Inside each corner of a drone's frame runs a cable way, and one side of it opens into the battery bay, where rain falls in. That opening has to be shut.
- Opening: a flat rectangle, 26 mm wide and 40 high, between the ends of two aluminium box sections. Aluminium lies above and below.
- Behind it there is 12 mm of free depth, then a steel sleeve.
- No cable passes through this opening.
- It is fitted by hand before the battery cage goes in, and stays for good.
- Damp, vibration, -20 to 50 °C.
- 400 a year, for corners of both hands.

Nothing loads this piece and nothing passes through it, so a plain block of closed-cell foam is enough. It soaks up no water and is cut from sheet on the laser.

It is 42 mm high for the 40 mm opening, so it presses on the metal above and below and holds itself while the glue sets. Its width is the opening's own 26 mm, and there the glue has to make the seal. At 6 mm thick it is stiff enough to push in squarely, and it uses half of the free depth, so it stays clear of the sleeve. The rectangle fits either hand.

CAD program (CadQuery, mm):

```python
"""Corner bung. It shuts a corner block's cable way against the battery bay."""

import math
import cadquery as cq

BOX_W = 40
RAIL_X, MEMBER_Y = 170, 350
RAIL_L, MEMBER_L = 616, 272
BLOCK_SLOT = 40
STRIP_T = 6

RAIL_SHOULDER, MEMBER_SHOULDER = MEMBER_Y - RAIL_L / 2, MEMBER_L / 2 - RAIL_X

BLOCK_WINDOW = [(-BOX_W / 2, RAIL_SHOULDER), (MEMBER_SHOULDER, BOX_W / 2)]
length = round(math.dist(*BLOCK_WINDOW))
width = BLOCK_SLOT + 2
thickness = STRIP_T

result = cq.Workplane("XY").rect(length, width).extrude(thickness)
```
